Floor and rear wall for a machine's control cabinet, 150 a year. It carries 5 kg of electronics and is earthed. Datum: middle of the underside; x right, y back.

- Hood: 390 wide and 440.5 high inside, front wall at y -338.5 with R23.5 corners; M4 from outside at y -270, 0, 290, z 16.
- Feet: M8 at ±130, ±278.
- Units, M4 from below: -115±25, 110±75; 135±15, 150±30; 135±15, 45±40; 20±120, -95±55. M3: 20±38.5, 150±58.5.
- Card plate: M4 from above, x -110, 0, 110, y -195.
- Earth studs M4: x 100 and 165, y 250.

Rear wall, outer face y 340 (x, z):
- 120 mm fan at 70, 310, M4 at ±52.5; no finger may reach it.
- Mains inlet at 120, 90: cut-out 27.5 x 47.5, M3 at x ±20.
- Round sockets: 22 mm at 40, 130; 16 mm at -10, 130.
- Cable gland: 50 mm at -140, 370.

Everything is fixed to one bent sheet, so the electronics can be wired and tested with the hood off. It is 2 mm DC01, laser cut with all holes, then bent: the floor, two side flanges 28 high and the rear wall, 439 high. The flanges stiffen the floor and take the hood's screws.

Steel is zinc plated, not painted, so earth studs and mounted cases make contact with bare metal.

Where a screw comes from the far side and no hand can reach, clinch nuts are pressed in: for the hood, card plate, fan and inlet. The floor units have their own threads, so they get plain clearance holes.

The fan's opening is cut as fifteen slots, 4 mm high at 7 mm pitch, which leaves 3 mm bars. Air passes without a separate grille, and no fingertip reaches the fan: ISO 13857 asks for 2 mm behind a 4 mm slot, and the blades turn about 6.5 mm behind the wall. Slots 6 mm high at 10 mm pitch would need 10 mm, which puts the blades 3.5 mm too near, and would gain only 4% of open area. The front corners are rounded to R22, to fit inside a hood with rounded corners.

The part in CadQuery (millimetres):

```python
"""Cabinet chassis."""

import math
import cadquery as cq

CLEAR = {3: 3.4, 4: 4.5, 8: 9}
CLINCH_HOLE = {3: 4.2, 4: 5.4}  # holes for self-clinching nuts
SHEET = 1.5
CABINET_HALF = 196.5
CABINET_H = 442
CABINET_END, CHASSIS_T = 340, 2
CABINET_FEET = [(x, y) for x in (-130, 130) for y in (-278, 278)]
CHASSIS_SCREWS = [(y, 16) for y in (-270, 0, 290)]
CARD_FEET = [(x, -195) for x in (-110, 0, 110)]
# bought units on the chassis floor: place, half spacings of the holes in x and y, screw
DRIVE_SUPPLY = ((-115, 110), (25, 75), 4)
LOGIC_SUPPLY = ((20, 150), (38.5, 58.5), 3)
CONTACTOR = ((135, 150), (15, 30), 4)
SAFETY_RELAY = ((135, 45), (15, 40), 4)
HEAD_CONTROLLER = ((20, -95), (120, 55), 4)
# places on the rear wall, in x and z
INLET, FAN, HARNESS_HOLE = (120, 90), (70, 310), (-140, 370)
HOST_SOCKET = (40, 130)
WORKPIECE_SOCKET = (-10, 130)
EARTH_STUDS = [(165, 250), (100, 250)]
HARNESS_GLAND_D = 50
FAN_SCREW = 52.5
INLET_CUT = (27.5, 47.5)
INLET_SCREW = 20
STICK_BUSH = 22
STOP_BUSH = 16


def corners_of(place, half):
    return [(place[0] + i * half[0], place[1] + j * half[1]) for i in (-1, 1) for j in (-1, 1)]


FLOOR_UNITS = (DRIVE_SUPPLY, LOGIC_SUPPLY, CONTACTOR, SAFETY_RELAY, HEAD_CONTROLLER)

t, side, rear = CHASSIS_T, CABINET_HALF - SHEET, CABINET_END
edge = side - 2 * t
wall_h = CABINET_H - 2 * SHEET

floor = (
    cq.Workplane("XY")
    .polyline([(-edge, rear - 20), (-edge, 3 - rear), (edge, 3 - rear), (edge, rear - 20)])
    .close()
    .extrude(t)
    .edges("|Z and <Y")
    .fillet(22)
)

# floor with its two side flanges
channel = (
    cq.Workplane("XY")
    .box(2 * side, 2 * (rear - 30), 28, centered=(True, True, False))
    .edges("|Y and <Z")
    .fillet(2 * t)
    .cut(
        cq.Workplane("XY", origin=(0, 0, t))
        .box(2 * (side - t), 2 * (rear - 30), 28 - t, centered=(True, True, False))
        .edges("|Y and <Z")
        .fillet(t)
    )
)

# rear wall, bent up from the floor
rear_wall = (
    cq.Workplane("XY", origin=(0, rear - 30, 0))
    .box(2 * edge, 30, wall_h, centered=(True, False, False))
    .edges("|X and >Y and <Z")
    .fillet(2 * t)
    .cut(
        cq.Workplane("XY", origin=(0, rear - 30, t))
        .box(2 * edge, 30 - t, wall_h - t, centered=(True, False, False))
        .edges("|X and >Y and <Z")
        .fillet(t)
    )
)

chassis = floor.union(channel).union(rear_wall)


def drill(body, plane, points, d, depth=t):
    """Holes from these points; threads are drawn at their major diameter."""
    return body.cut(plane.pushPoints(points).circle(d / 2).extrude(depth))


across = cq.Workplane("YZ", origin=(-side, 0, 0))
chassis = drill(chassis, across, CHASSIS_SCREWS, CLINCH_HOLE[4], 2 * side)

bottom = cq.Workplane("XY")
chassis = drill(chassis, bottom, CABINET_FEET, CLEAR[8])
chassis = drill(chassis, bottom, CARD_FEET, CLINCH_HOLE[4])
chassis = drill(chassis, bottom, EARTH_STUDS, 4)
for place, holes, screw in FLOOR_UNITS:
    chassis = drill(chassis, bottom, corners_of(place, holes), CLEAR[screw])

back = cq.Workplane("XZ", origin=(0, rear, 0))
chassis = drill(chassis, back, corners_of(FAN, (FAN_SCREW, FAN_SCREW)), CLINCH_HOLE[4])
chassis = drill(chassis, back, [(INLET[0] + x, INLET[1]) for x in (-INLET_SCREW, INLET_SCREW)], CLINCH_HOLE[3])
chassis = drill(chassis, back, [HARNESS_HOLE], HARNESS_GLAND_D + 0.3)
chassis = drill(chassis, back, [HOST_SOCKET], STICK_BUSH + 0.3)
chassis = drill(chassis, back, [WORKPIECE_SOCKET], STOP_BUSH + 0.3)

# IEC 60320 C14 inlet with switch and fuse
chassis = chassis.cut(
    cq.Workplane("XZ", origin=(0, rear, 0))
    .moveTo(*INLET)
    .rect(*INLET_CUT)
    .extrude(t)
    .edges("|Y")
    .fillet(1)
)

for k in range(-7, 8):  # the fan's grille: slots of 4 keep fingertips off the blades
    length = 2 * round(math.sqrt(57 ** 2 - (7 * abs(k) + 2) ** 2))
    chassis = chassis.cut(
        cq.Workplane("XZ", origin=(0, rear, 0))
        .pushPoints([(FAN[0], FAN[1] + 7 * k)])
        .slot2D(length, 4)
        .extrude(t)
    )

result = chassis
```
